When the robot's turning axis overruns, a wedge under the rotating body has to hit something, and that is your part. It stands in a pocket of the cast base. The pocket is 102 mm long in the direction of the blow, 27 mm wide and 53 mm deep, with corners of 10.5 mm radius. Two M10 threads in its floor lie 30 mm either side of the middle.

Heights count from that floor. The wedge comes past from 56 mm upward, and the rotating skirt is at 81 mm. A rubber buffer sits astride your part's top. It has a 14 mm slot, 24 mm deep and 25 mm wide, adds 7 mm on top, and is held by one M5 screw from above.

The motor's peak torque gives 6.4 kN from either side, centred 64 mm up, and the part must stay straight. In a full-speed crash it should give way before the base does. It is then replaced, with the rotating body lifted off. Shop air, some oil. 1,500 a year.

This part is a fuse, so its strength needs a ceiling as well as a floor. A T laser-cut from 25 mm S355 plate does both, because the cut outline sets the tongue's width and the plate its depth.

The tongue is 14 mm across, to fit the buffer, and 71 mm high overall. Bending is worst just above the 6 mm root fillets, 22 mm up: 6.4 kN × 42 mm over 817 mm³ gives about 330 MPa, against a yield of 345 at this thickness. A full plastic hinge forms at about 10 kN. At a tensile strength of 510 MPa the tongue passes on about 15 kN. The grade allows up to 630 MPa, which makes about 18 kN. As the tongue leans away, the blow moves down to the wedge's lower edge, 34 mm above the fillets, and can rise to 1,225 mm³ × 630 MPa / 34 mm, or about 23 kN. That is what the base has to bear.

The foot is 84 by 16 mm and drops into the pocket with play all round. Two M10 screws, through 11 mm holes, hold it. It comes out upward once the body is off. The top has an M5 thread, 10 mm deep, for the buffer.

The model, in CadQuery:

```python
"""Turn stop, drawn lying flat: x runs along the blow, y is the height above the pocket's floor, and z goes through the plate.

STOP_FLOOR and STOP_TOP count from the base's underside.
"""

from math import radians, tan
import cadquery as cq

PITCH = {3: 0.5, 4: 0.7, 5: 0.8, 6: 1.0, 8: 1.25, 10: 1.5, 12: 1.75, 14: 2.0, 16: 2.0}  # ISO coarse threads
CLEAR = {3: 3.4, 4: 4.5, 5: 5.5, 6: 6.6, 8: 9, 10: 11, 14: 15.5, 16: 18}  # clearance holes

STOP_FLOOR = 112
STOP_TOP = 183
STOP_PLATE, STOP_FOOT, STOP_TONGUE, STOP_ROOT, STOP_POINTS = 25, (84, 16), 14, 6, [(-30, 0), (30, 0)]


def tapped_hole(d, depth):
    """A tapped blind hole with its drill point, going down -y from the middle of the tongue's tip."""
    r, core = d / 2, (d - PITCH[d]) / 2
    drill_depth = depth + 3 * PITCH[d]
    return (
        cq.Workplane("XY", origin=(0, STOP_TOP - STOP_FLOOR, STOP_PLATE / 2))
        .polyline([
            (0, 0.5),
            (r, 0.5),
            (r, -depth),
            (core, -depth),
            (core, -drill_depth),
            (0, -drill_depth - core * tan(radians(20))),
        ])
        .close()
        .revolve(360, (0, 0, 0), (0, 1, 0))
    )


def turn_stop_flat():
    foot = cq.Workplane("XY").box(*STOP_FOOT, STOP_PLATE, centered=(True, False, False))
    tongue = cq.Workplane("XY").box(STOP_TONGUE, STOP_TOP - STOP_FLOOR, STOP_PLATE, centered=(True, False, False))
    x, y = STOP_TONGUE / 2, STOP_FOOT[1]
    roots = cq.selectors.BoxSelector((-x - 1, y - 1, 0), (x + 1, y + 1, STOP_PLATE))
    return foot.union(tongue).edges("|Z").edges(roots).fillet(STOP_ROOT)


foot_holes = (
    cq.Workplane("XZ", origin=(0, STOP_FOOT[1], STOP_PLATE / 2))
    .pushPoints(STOP_POINTS)
    .circle(CLEAR[10] / 2)
    .extrude(STOP_FOOT[1])
)

result = turn_stop_flat().cut(foot_holes).cut(tapped_hole(5, 10))
```
